- A shelf in the rear left corner of a warehouse robot. It holds a loudspeaker and the feet of two posts under the top cover.
- Datum: robot's centre, x rearward, y right; z = 0 on the supports.
- Supports, all M6 from above: (216, -268), (216, -358) and (424, -188).
- Cover posts with M6 studs 15 long: one on the support at (424, -188), one at (366, -285) with nothing beneath it. Someone may step on the cover: 900 N on either post.
- Speaker: 70 across, 110 g, two M4 screws at (266, -250) and (354, -250).
- Below the loose post, a rocking arm comes up to z = -13.
- Battery side at y = -160. Push buttons toward the corner, 43.6 degrees left of the rear, end 499 from the centre and need room for wires.
- One per robot, 2,000 a year.

The unsupported post decides the thickness. It stands 38 mm outside the line from the rear support to the outer far one, so under a 900 N foot the inner far screw pulls down with 500 N and the rear support carries 650. That bends the plate at the post with 650 × 106 = 69 N m. It is about 118 mm wide there less the hole, so 5 mm gives roughly 140 MPa. 5052-H32 yields near 190.

A flat laser-cut sheet does it without any bend. Five millimetres also takes M4 threads for the speaker. The loose post's stud gets a nut below. At 15 mm long it would end at z = -10, 3 mm clear of the rocking arm while nobody stands on the cover. That is not enough: held at its three screws, with 70 GPa and the section above, the plate sinks about 7 mm at the post under 900 N, and the stud could strike the arm. So the posts' designer is asked to cut this one's stud from 15 to 9 mm, and it takes a thin M6 nut, 3.2 high; plate and nut need 8.2 of the 9. The stud then ends at z = -4, 9 mm clear at rest and 9 - 7 = about 2 under the foot.

The outline follows the neighbours. The inner edge keeps 14 mm or more from the battery. The corner is cut off square to the buttons at 478 mm from the centre, which leaves 21 mm for their wires. All four M6 holes are 6.6 mm.

CAD program (CadQuery, mm):

```python
"""Speaker deck."""

import cadquery as cq

DECK_T = 5
ROCKER_Y = 305
ROCKER_T = 16
PIVOT_X = 235
PIVOT_BOSS_L = 63
PIVOT_FLANGE_T = 3.5
PIVOT_END_PLAY = 0.4
FORK_T = 20
SPEAKER_AT = (310, -250)


def both_sides(places):
    """Left, then right."""
    return [(x, side * y) for side in (-1, 1) for x, y in places]


PIVOT_Y, FORK_GAP = ROCKER_Y + ROCKER_T / 2, PIVOT_BOSS_L + 2 * PIVOT_FLANGE_T + PIVOT_END_PLAY
REAR_DECK_BOLTS = both_sides([(PIVOT_X - 19, PIVOT_Y + way * (FORK_GAP + FORK_T) / 2) for way in (-1, 1)])
REAR_BEARER_POSTS, OUTER_BEARER_POSTS = both_sides([(424, 188)]), both_sides([(366, 285)])
SPEAKER_FEET = [(-44, 0), (44, 0)]
SPEAKER_BOLTS = [(SPEAKER_AT[0] + x, SPEAKER_AT[1] + y) for x, y in SPEAKER_FEET]
REAR_DECK_X, REAR_DECK_Y = 207, 367

# (x, y) corners; the third number rounds that corner
outline = [
    (272, -206, 8), (416, -174, 8), (440, -174, 6), (410, -262, 8), (374, -300, 8), (322, -304, 8),
    (266, -REAR_DECK_Y, 8), (REAR_DECK_X, -REAR_DECK_Y, 6), (REAR_DECK_X, -257, 8),
]
# the outer post needs a stud of 9, not 15, and a thin nut, to clear the rocker under load
plain_holes = [*REAR_DECK_BOLTS[:2], REAR_BEARER_POSTS[0], OUTER_BEARER_POSTS[0]]

plate = cq.Workplane("XY").polyline([p[:2] for p in outline]).close().extrude(DECK_T)
for x, y, radius in outline:
    plate = plate.edges(cq.selectors.NearestToPointSelector((x, y, DECK_T / 2))).fillet(radius)

plate = plate.cut(cq.Workplane("XY").pushPoints(plain_holes).circle(3.3).extrude(DECK_T))
plate = plate.cut(cq.Workplane("XY", origin=(0, 0, -1)).pushPoints(SPEAKER_BOLTS).circle(4 / 2).extrude(DECK_T + 2))

result = plate
```
